Two of these hold a 27 kg battery in the side of a track frame; this is one of them. Heights are from the battery's underside, depths from the frame plate's outer face.

The battery is 190 mm high and stands 50 mm out of the plate. Below it, a plastic sill also stands 50 mm out, with two M6 screw positions at −11 mm. Above it, the plate has two M6 threads at +207 mm. Each pair is 36 mm apart.

A rail begins at +219 mm, and the belt passes at −28 mm. To one side, a latch starts 31 mm from the strap's centre line.

Allow for a 3 g jolt outward, which is 400 N on each strap. It comes off whenever the battery is changed, on a sandy beach. Yearly quantity: 48.

The strap has to step from the sill's face over the battery's top to the plate, and two bends in one flat strip do that. I take 5052-H32 sheet because it bends without cracking and stands sea water. The inside radius is 3.2 mm, about the sheet's thickness.

The sheet is 3.04 mm thick and the strap 55 mm wide, which clears the latch by 3.5 mm. Taking the 200 mm front leg as a simple beam, an even 400 N gives 10 N·m, or 118 MPa, against a yield of about 190 MPa.

The lower end stops at −19 mm and the upper at +217 mm, short of belt and rail. The screw holes are 7 mm for M6, so that small errors in the bends do not stop the screws from going in. The outline and holes are laser cut before bending, and the strap is anodised.

CAD program (CadQuery, mm):

```python
"""Battery strap. Here z = 0 is 56 mm below the battery's underside, and y = 0 is the frame plate's outer face."""

import cadquery as cq

RAIL_T = 25
SILL_T = 25
SKID_TOP = 56
SKID_SCREW_Z = 45
SKID_T = RAIL_T + SILL_T
CASE_H = 190
STRAP_W = 55
STRAP_T = 3.04
STRAP_R = 3.2
STRAP_SCREW = 18
STRAP_LOW, STRAP_HIGH, STRAP_TOP_Z, STRAP_HOLE = 37, 273, 263, 7
BOTH = (-1, 1)

top, t = SKID_TOP + CASE_H, STRAP_T
strap = (
    cq.Workplane("YZ")
    .polyline([(SKID_T, STRAP_LOW), (SKID_T + t, STRAP_LOW), (SKID_T + t, top + t), (t, top + t), (t, STRAP_HIGH), (0, STRAP_HIGH), (0, top), (SKID_T, top)])
    .close()
    .extrude(STRAP_W / 2, both=True)
)
for (y, z), r in (((SKID_T, top), STRAP_R), ((t, top + t), STRAP_R), ((SKID_T + t, top + t), STRAP_R + t), ((0, top), STRAP_R + t)):
    strap = strap.edges("|X").edges(cq.selectors.NearestToPointSelector((0, y, z))).fillet(r)

holes = (
    cq.Workplane("XZ")
    .pushPoints([(k * STRAP_SCREW, z) for k in BOTH for z in (SKID_SCREW_Z, STRAP_TOP_Z)])
    .circle(STRAP_HOLE / 2)
    .extrude(-(SKID_T + t))
)
strap = strap.cut(holes)

result = strap
```
